Cover for a small terminal box on a motor's fan housing. An electrician opens it once on site, then it has to stay tight against rain and hose water.

The box is cast aluminium, 62 mm square outside with 3 mm corner radii. Four M3 threads sit on a 49 mm square, centred on it. Between box and cover lies a soft rubber gasket, 1 mm thick, to be squeezed by 0.15 mm. Nothing inside touches the cover, and there is no limit above it. 600 a year.

A flat plate is enough, since the box has all the depth. It is laser cut from 5052-H32 and tumbled to take off the sharp edges; aluminium sheet doesn't rust and needs no paint.

The thickness is 2 mm. The screws are 49 mm apart, and the plate must press the gasket evenly between them; thin sheet would bow up there and leak.

It is 61 mm square, half a millimetre inside the box on each side, so a casting slightly off size doesn't leave the lid overhanging. The corners repeat the box's 3 mm radius. Four 3.4 mm holes give the M3 screws a little play to find their threads.

The model, in build123d:

```python
"""Box lid."""

from build123d import *

CLEARANCE = {3: 3.4, 4: 4.5, 5: 5.5, 6: 6.6, 8: 9}
BOX_R = 3
LID_SIZE = 61
LID_T = 2
LID_PITCH = 49


def lid_outline():
    with BuildSketch(mode=Mode.PRIVATE) as outline:
        RectangleRounded(LID_SIZE, LID_SIZE, BOX_R)
        with GridLocations(LID_PITCH, LID_PITCH, 2, 2):
            Circle(CLEARANCE[3] / 2, mode=Mode.SUBTRACT)
    return outline.sketch


outline = lid_outline()
with BuildPart() as lid:
    extrude(outline, amount=LID_T)

result = lid.part
```
